Outer ring of a drone motor's rotor. Datum: lower face of the magnets, heights upward.
- Magnets: 40 poles, 100.94 mm outside, from 0 to 16 mm, bonded inside the ring. They put about 0.7 T on average into the gap and need a path for their flux.
- The stationary windings reach from -3 to 19 mm and should be shielded from grit.
- An aluminium rotor top carries the ring. Its spigot, 101.08 mm in diameter, comes down to 16.3 mm and has a shoulder at 19 mm.
- A fixed plate lies at -6.5 mm.
- Torque 8 N m at peak; speed up to 4,880 rpm.
- Outdoors, sprayed. 8,000 a year.

The ring must lead magnetic flux, which rules out aluminium; mild steel does it cheaply. Each pole is 7.9 mm wide at this diameter and sends half its flux each way round. A 1.5 mm wall then carries 0.7 x 4 / 1.5, about 1.9 T, just short of saturation. A 1 mm wall would saturate.

The outside is therefore 104 mm on a 101 mm bore. The 0.08 mm press on the spigot, helped by retaining compound, carries the torque: 8 N m is only 158 N at the bore. A small bevel at the top edge starts the press.

At 22 mm tall, from -3 to 19 mm, the ring covers the windings fully and runs 3.5 mm above the fixed plate. At full speed its own mass and the magnets stress it by about 10 MPa.

It is turned from tube and parted off, then painted against rust with the bore masked: the magnets have only 0.03 mm of room all round, and paint would spoil the press too. The 3 mm of bore left bare below the magnets is sealed with their adhesive.

The part in CadQuery (millimetres):

```python
"""Rotor ring. The lower face of the magnets, the brief's datum, lies at Z = 51."""

import cadquery as cq

MOTOR_D = 104
RING_BORE = 101
RING_FROM = 48
RING_TO = 70

r = RING_BORE / 2

# The profile (radius, height) revolved about Z
result = (
    cq.Workplane("XZ")
    .polyline(
        [
            (r, RING_FROM),
            (MOTOR_D / 2, RING_FROM),
            (MOTOR_D / 2, RING_TO),
            (r + 0.3, RING_TO),
            (r, RING_TO - 0.3),
        ]
    )
    .close()
    .revolve(360, (0, 0, 0), (0, 1, 0))
)
```
